This piece links a clamp's piston rod to a cross pin, and gives a hand tool something to push on when the air is off. Datum: the cross pin's axis; z up, x to the rear.
- Cross pin: 7.97 mm across, swinging through about 100°.
- Two links beside it, inner faces 6.2 mm apart.
- Piston rod: 8 mm, end face at z -8.5 mm, M5 thread 9.5 mm deep.
- Housing: walls 6.5 mm in front of the axis and 8.4 mm behind; at the lowest point, a floor at z -10.9 mm.
- Hand release: a 3 mm screwdriver enters from behind through a window 4 mm wide and 6.5 mm high, centred at z -10.8 mm when the clamp is closed, in a wall whose inner face is there 15.4 mm behind the axis, and must lever the piece down.
- Load: 188 N push, 158 N pull; no side load.
- 1,200 per year, greased.

The air load is small. The eye is 10.5 mm wide round an 8 mm bore, so 1.25 mm of wall stands on each side: 158 / (2 x 1.25 x 6) = 11 MPa. The screwdriver is the rougher load, which is why the piece is 42CrMo4, blackened against rust.

The body is 6 mm thick and leaves 0.1 mm to each link. In its rear edge is a notch 3.2 mm high and 2.4 mm deep, centred 5.5 mm under the bore's axis. The blade comes up through the window, catches in it, and presses down when the handle is lifted. About 1.5 mm of metal remains between notch and bore.

The eye is milled and reamed first, then the M5 stud is turned, 8 mm long with a 3.8 mm relief, so the flat shoulder seats on the rod's end face.

The part in build123d (millimetres):

```python
"""Rod end."""

from build123d import *

WEB_W = 6
EYE_R, EYE_D = 5.25, 8  # the eye carries the piston's force, and the screwdriver's at hand release
NOTCH_DROP, NOTCH_H, NOTCH_DEEP = 5.5, 3.2, 2.4  # notch for the hand release's screwdriver: its middle below the bore's axis, its height and its depth
EYE_STUD_L = 8
EYE_DROP = 8.5
RELIEF_W = 1.5
RELIEF_M5 = 3.8
LEAD = 0.3


def side(y):
    """The plane of the side outlines, at y."""
    return Plane.XZ.offset(-y)


def mouth(at, into):
    """The place of a hole that starts at this point and runs along into."""
    return Plane(origin=at, z_dir=-Vector(into)).location


def turned(points):
    """The solid that a half section of (radius, z) points sweeps about z."""
    with BuildPart() as solid:
        with BuildSketch(Plane.XZ):
            Polygon(*points, align=None)
        revolve(axis=Axis.Z)
    return solid.part


def eye_outline(drop):
    with BuildSketch() as outline:
        with BuildLine():
            ThreePointArc((EYE_R, 0), (0, EYE_R), (-EYE_R, 0))
            Polyline((-EYE_R, 0), (-EYE_R, -drop), (EYE_R, -drop), (EYE_R, 0))
        make_face()
    return outline.sketch


def stud_section(size, relief, length):
    """A threaded stud below z = 0, from its tip to its relief."""
    r, tip = size / 2, (size - relief) / 2
    return [(0, -length), (r - tip, -length), (r, tip - length), (r, -RELIEF_W), (relief / 2, -RELIEF_W), (relief / 2, 0)]


with BuildPart() as rod_end:
    extrude(side(0) * eye_outline(EYE_DROP), WEB_W / 2, both=True)
    with Locations(mouth((0, -WEB_W / 2, 0), (0, 1, 0))):
        CounterSinkHole(EYE_D / 2, EYE_D / 2 + LEAD, WEB_W, counter_sink_angle=90)
    with BuildSketch(side(0)):
        with Locations((EYE_R, -NOTCH_DROP)):
            SlotOverall(2 * NOTCH_DEEP, NOTCH_H)
    extrude(amount=WEB_W / 2, both=True, mode=Mode.SUBTRACT)
    with Locations((0, 0, -EYE_DROP)):
        add(turned(stud_section(5, RELIEF_M5, EYE_STUD_L) + [(0, 0)]))

result = rod_end.part
```
